Six arms of a crop-spraying drone are held in slit clamps, and this part lies across the tops of all six, ties them together and closes them. Measured from the centre, each clamp has M4 bolts 99 and 147 mm out and 23.5 mm to either side of its arm's line; the arms are 60° apart. A screw head, 7.6 mm across and 2.2 mm high, stands on each clamp 104 mm out. At full thrust an arm brings 105 N·m, which reaches this part as 2.4 kN in its own plane. A round circuit board of 134 mm must lift out through the middle, and a hatch over it is held from above by four M3 screws at 80 mm radius, at 30, 150, 210 and 330° from a side arm. The cover's inside stands 162 mm out at the side arms, but only 143 mm out where it is 44 to 64 mm off their line. 2,000 a year.

All the holes lie in one plane and the load does too, so a flat plate will do. I laser-cut it from 6061-T6, which needs no tool at 2,000 a year, and anodise it against spray.

At 3 mm thick, 2.4 kN on four M4 bolts bears at 2,400 / (4 × 4 × 3) = 50 MPa. The thickness also sinks the 2.2 mm screw heads, which stand in 9 mm holes.

The opening is a rounded twelve-sided figure, 139 mm across its flats, so the board passes with 2.5 mm all round. The hatch screws need threads where no hand can hold a nut, so their 4.2 mm holes take pressed-in nuts. About 8 mm of metal stays between those holes and the opening.

Outside, a lobe reaches 156 mm over each clamp. Its corners are cut back to 138 mm, 42 mm off the arm's line, to follow the cover.

The part in CadQuery (millimetres):

```python
"""Top plate."""

import math
import cadquery as cq


def sin(degrees):
    return math.sin(math.radians(degrees))


def cos(degrees):
    return math.cos(math.radians(degrees))


def polar(radius, degrees):
    return radius * cos(degrees), radius * sin(degrees)


def corners(x, y):
    return [(x, y), (-x, y), (-x, -y), (x, -y)]


ARMS = range(6)
ARM_STEP = 60
CLEAR = {2.5: 2.9, 3: 3.4, 4: 4.5, 5: 5.5}  # clearance holes
PLATE_T = 3
TOP_LOBE = [(138, -42), (156, -29), (156, 29), (138, 42)]
OPENING_R = 72
HATCH_SCREWS = [polar(80, a) for a in (30, 150, 210, 330)]
ROOT_R = 92
ROOT_L = 62
ROOT_BOLTS = [(ROOT_R + ROOT_L / 2 + x, y) for x, y in corners(24, 23.5)]
ROOT_CROSS_X = 12
ROOT_CROSS_HOLE = 9
CLINCH_NUT = {3: (4.2, 0.9, 6.3, 1.5), 4: (5.4, 0.9, 7.9, 2)}  # hole, length of shank, body, height


def outline(points, radius):
    """A plate-thick polygon with rounded corners."""
    return cq.Workplane("XY").polyline(points).close().extrude(PLATE_T).edges("|Z").fillet(radius)


def on_arms(points):
    """Points given for arm 1, repeated for all six."""
    return [(x * cos(ARM_STEP * k) - y * sin(ARM_STEP * k), x * sin(ARM_STEP * k) + y * cos(ARM_STEP * k)) for k in ARMS for x, y in points]


TOP_HOLES = {CLEAR[4]: on_arms(ROOT_BOLTS), CLINCH_NUT[3][0]: HATCH_SCREWS, ROOT_CROSS_HOLE: on_arms([(ROOT_R + ROOT_CROSS_X, 0)])}


def pierce(body, holes):
    """Round holes through the plate, listed by diameter."""
    for d, places in holes.items():
        body = body.cut(cq.Workplane("XY").pushPoints(places).circle(d / 2).extrude(PLATE_T))
    return body


plate = outline(on_arms(TOP_LOBE), 6)
plate = plate.cut(outline([polar(OPENING_R, 30 * k + 15) for k in range(12)], 40))
plate = pierce(plate, TOP_HOLES)

result = plate
```
